Water enters our cleaning robot through a swivelling arm. Please design the upright spindle that carries the arm and passes the water down.

Heights are from the lower bearing's underside, z = 0. Two bearings with 20 mm bore stand at 0 to 12 and 26 to 38. Sleeves and a hub, all loose on 20 mm, fill up to 101. The arm's tube takes 101 to 146, then come a 3 mm washer and a 10 mm high M20 × 1.5 nut. A G1/4 elbow screws into the top, its shoulder at 164.5.

From −7 to −30 lies a 16.5 mm bore, with a 16 × 2.5 O-ring at −18 in a 20.5 mm groove.

The hose puts 30 N down and 100 N outward at 702 mm radius, z = 123.5. Water: 10 l/min, up to 10 bar. Once the arm is on, only the spindle's top can be reached to hold it against the nut. 150 a year.

At the upper bearing the hose makes 30 × 0.702 + 100 × 0.0915 = 30 N m. A 20 mm spindle with an 8 mm bore has a section modulus of 765 mm³, so it sees 39 MPa in bending. The nut's pull of about 5 kN adds 19 MPa.

Stainless 303 stands in water without a coating that a seal could wear through. The spindle is drilled from both ends, turned and threaded. Its bearing seat and the 16 mm tail are ground; on that tail the O-ring is squeezed by 10%, light enough to turn.

A 25 mm collar, 6 mm high, takes the nut's pull under the lower bearing. The upper 100 mm of the bore is 10.2 mm wide. A hexagon socket of 10.1 mm is broached there, so the broach cuts only the corners. The socket runs 27 mm deep, past the G1/4 thread, and takes a 10 mm key while the nut is turned.

The part in FreeCAD (millimetres):

```python
"""Spindle."""

import math
import FreeCAD as App
import Part
from FreeCAD import Vector

G18, G14 = 9.73, 13.16  # ISO 228 pipe threads G1/8 and G1/4
PITCH = {3: 0.5, 4: 0.7, 5: 0.8, 6: 1, 8: 1.25, G18: 0.907, G14: 1.337}
CORE = {3: 2.5, 4: 3.3, 5: 4.2, 6: 5, 8: 6.8, G14: 11.8}
DEPTH = {4: 7, 5: 13, 6: 17, 8: 18, G14: 10}  # of blind threads
EDGE = 0.5  # lead-in on turned edges
BIG = (20, 42, 12)
SLEEVE_D = 25
COLLAR_L = 6
FRAME_T = 5
FRAME_TOP = 242
BRIDGE_TOP = FRAME_TOP - FRAME_T
TAIL_D = 16
TAIL_L = 22
PIPE_Z = 418
PORT_AXIS = 16.5
SPINDLE_TOP = PIPE_Z - PORT_AXIS


def section(*points, edge=EDGE):
    """The half section of a round piece through points (diameter, z), anticlockwise; outer corners are chamfered by edge, or by a third number."""
    corners, shape = [Vector(p[0] / 2, 0, p[1]) for p in points], []
    for before, here, after, point in zip(corners[-1:] + corners, corners, corners[1:] + corners[:1], points):
        a, b = (here - before).normalize(), (after - here).normalize()
        size = point[2] if len(point) > 2 else edge
        shape += [here - a * size, here + b * size] if size and here.x and a.cross(b).y < -0.9 else [here]
    return Part.Face(Part.makePolygon(shape + shape[:1]))


def tap_drill_depth(d):
    return DEPTH[d] + math.ceil(3 * PITCH[d])


def tapped(d):
    """The room of a blind tapped hole that runs down from z = 0."""
    depth, floor = DEPTH[d], tap_drill_depth(d)
    profile = section((0, -floor - 0.3 * CORE[d]), (CORE[d], -floor), (CORE[d], -depth), (d, -depth), (d, 0), (0, 0), edge=0)
    return profile.revolve(Vector(0, 0, 0), Vector(0, 0, 1), 360)


SPINDLE_L = SPINDLE_TOP - BRIDGE_TOP
SPINDLE_BORES = (8, 10.2, 100)
SPINDLE_SOCKET = (10.1, 27)  # across its flats and deep: an ISO 2936 key of 10 holds the spindle through its port while the arm's nut is turned


def make_spindle():
    """Hollow: the water runs down it. Its top carries M20 x 1.5 outside and G1/4 inside; its collar's face is z = 0."""
    small, large, deep = SPINDLE_BORES
    foot = -COLLAR_L - TAIL_L
    profile = section((small, foot), (TAIL_D, foot, 1.5), (TAIL_D, -COLLAR_L), (SLEEVE_D, -COLLAR_L), (SLEEVE_D, 0), (BIG[0], 0), (BIG[0], SPINDLE_L, 1), (large, SPINDLE_L, 0),
                      (large, SPINDLE_L - deep), (small, SPINDLE_L - deep - 0.3 * (large - small)))
    spindle = profile.revolve(Vector(0, 0, 0), Vector(0, 0, 1), 360)
    spindle = spindle.cut(tapped(G14).translated(Vector(0, 0, SPINDLE_L)))
    socket = hexagon(SPINDLE_SOCKET[0], SPINDLE_L).extrude(Vector(0, 0, -SPINDLE_SOCKET[1]))
    return spindle.cut(socket)


def hexagon(across, z=0):
    radius = across / 2 / math.cos(math.pi / 6)
    corners = [Vector(radius * math.cos(i * math.pi / 3), radius * math.sin(i * math.pi / 3), z) for i in range(6)]
    return Part.Face(Part.makePolygon(corners + corners[:1]))


result = make_spindle()
Part.show(result)
```
